One block on each yoke arm holds the fixed trunnion on which a camera head tilts. "Out" is from the head's middle; heights are from the tilt axis.

- Arm top: 31 mm down, 63 to 79 mm out, 36 mm deep. M4 threads 13 mm fore and aft; two 3 mm dowels, set diagonally, 4 mm in and out and 9 mm fore and aft of its centre. A socket at its centre takes a 7.4 × 5 mm plug insert, which your block holds. A 10 × 1.5 mm O-ring, in a groove in the arm round the socket, seals on your block's underside.
- Trunnion: 18 mm to 73 mm out, then 15 mm. O-rings at 65 to 67 and 75 to 77 mm. Wires leave it downward at 70 mm; a flat for a set screw faces up at 80 mm.
- The head's washer ends 63 mm out; the lamp's flat side starts at 84 mm and must be backed.
- On one side, 4 mm stop pins circle at 28 mm radius and should strike the block 18 mm from the axis.

Push: 260 N fore or aft. Under water. 30 a year.

Squareness of the tilt axis decides this part. The dowel holes are 19.7 mm apart and placed within 0.03 mm, and so are the arm's. With 0.02 mm of play on the dowels, that adds up to 0.08 mm over 19.7 mm, which holds the axis to about 0.23°.

The block is milled from 6061-T6, 36 mm deep and 46 mm high, from 31 mm below the axis to 15 mm above. The 36 mm puts its sides where the stop pins strike, and the pins pass over its top. It is 16 mm thick like the arm, and a 19 mm neck runs on 5 mm to back the lamp.

The bore steps from 18 to 15 mm at 73 mm out. Both bores have 20° lead-ins, so the O-rings slide in uncut. The wires' 5.2 mm hole opens between the two rings, and the M5 set screw sits outside them, so no ring crosses a hole.

Two M4 screws run down through the block. A 260 N push at 31 mm height loads the far one with about 260 N.

The part in CadQuery (millimetres):

```python
"""Trunnion block."""

import math
import cadquery as cq

CLEAR = {3: 3.4, 4: 4.5, 5: 5.5, 6: 6.6, 8: 9, 10: 10.5}  # ISO 273 clearance holes
LEAD_IN = 0.5  # chamfer on seats and shaft ends
RING_RAMP = math.tan(math.radians(20))  # slope of the lead-in of a bore that an O-ring slides into, ISO 3601-2
DOWEL_FIT = 0.02  # a dowel's hole is reamed this much under to hold it, and over to slide on it
PAN_TOP = 372
SHAFT_D = 15
PAN_FLANGE = (1, 6)
YOKE_W = 158
YOKE_T = 16
YOKE_D = 36
YOKE_H = 91
SOLE_T = 4
YOKE_Z, ARM_X = PAN_TOP + PAN_FLANGE[1] + SOLE_T, (YOKE_W - YOKE_T) / 2
WIRE_HOLE = 5.2
ARM_SEAT = 7.5
BLOCK_PLUG_L = 5
PLUG_SUNK = 0.3
TILT_Z, BLOCK_TOP, BLOCK_SCREW, BLOCK_NECK = 504, 15, 13, 19
BLOCK_DOWEL = 3
BLOCK_DOWEL_L = 12
BLOCK_DOWELS = [(s * 4, s * 9) for s in (-1, 1)]
BLOCK_DROP = TILT_Z - YOKE_Z - YOKE_H
COLLAR_D = 18
COLLAR_TO = 73
WIRE_HOLE_X = 70
BLOCK_SET_X = 80
LAMP_X = 101
LAMP_W = 34


def half_section(points):
    """The face that a turned piece is revolved from: (radius, height) pairs."""
    return cq.Workplane("XZ").polyline(points).close()


def cutter(points):
    return half_section(points).revolve(360, (0, 0), (0, 1))


def blind(d, depth, core, end):
    """A finished diameter in a drilled hole that runs on to end, with the drill's point."""
    return cutter([(0, 0), (d / 2, 0), (d / 2, depth), (core / 2, depth), (core / 2, end), (0, end + core / 2 * math.tan(math.radians(20)))])


def dowelled(d, depth, fit=-DOWEL_FIT):
    return blind(d + fit, depth, d - 0.2, depth + 1)


def ring_bore(d, mouth, depth):
    """A bore that an O-ring slides into; its lead-in starts at the diameter mouth."""
    return cutter([(0, 0), (mouth / 2, 0), (d / 2, (mouth - d) / 2 / RING_RAMP), (d / 2, depth), (0, depth)])


def make_trunnion_block():
    """z is the tilt axis, from the inner face; y is up. The lamp stands against its neck."""
    inner, middle, seat = ARM_X - YOKE_T / 2, YOKE_T / 2, SHAFT_D + DOWEL_FIT
    length = LAMP_X - LAMP_W / 2 - inner
    top = cq.Workplane("XZ", origin=(0, BLOCK_TOP, 0))
    bottom = cq.Workplane("XZ", origin=(0, -BLOCK_DROP, 0))

    flat = (
        cq.Workplane("XY")
        .center(0, (BLOCK_TOP - BLOCK_DROP) / 2)
        .rect(YOKE_D, BLOCK_TOP + BLOCK_DROP)
        .extrude(YOKE_T)
        .edges("|Z and >Y")
        .fillet(1)
    )
    neck = (
        cq.Workplane("XY")
        .moveTo(-BLOCK_NECK / 2, BLOCK_TOP)
        .lineTo(-BLOCK_NECK / 2, 0)
        .threePointArc((0, -BLOCK_NECK / 2), (BLOCK_NECK / 2, 0))
        .lineTo(BLOCK_NECK / 2, BLOCK_TOP)
        .close()
        .extrude(length)
    )
    block = (
        flat.union(neck)
        .cut(ring_bore(COLLAR_D, COLLAR_D + 2 * LEAD_IN, COLLAR_TO - inner))
        .cut(ring_bore(seat, seat + 2 * LEAD_IN, length).translate((0, 0, COLLAR_TO - inner)))
        .copyWorkplane(top)
        .pushPoints([(s * BLOCK_SCREW, middle) for s in (-1, 1)])
        .circle(CLEAR[4] / 2)
        .cutBlind(BLOCK_TOP + BLOCK_DROP)
        .copyWorkplane(top)
        .pushPoints([(0, BLOCK_SET_X - inner)])
        .circle(5 / 2)
        .cutBlind(BLOCK_TOP)
        .copyWorkplane(bottom)
        .pushPoints([(0, WIRE_HOLE_X - inner)])
        .circle(WIRE_HOLE / 2)
        .cutBlind(-BLOCK_DROP)
        .copyWorkplane(bottom)
        .pushPoints([(0, middle)])
        .circle(ARM_SEAT / 2)
        .cutBlind(-(PLUG_SUNK + BLOCK_PLUG_L))
    )
    dowel_hole = dowelled(BLOCK_DOWEL, BLOCK_DOWEL_L / 2 + 1, DOWEL_FIT).rotate((0, 0, 0), (1, 0, 0), -90)
    for x, y in BLOCK_DOWELS:
        block = block.cut(dowel_hole.translate((y, -BLOCK_DROP, middle + x)))
    return block


result = make_trunnion_block()
```
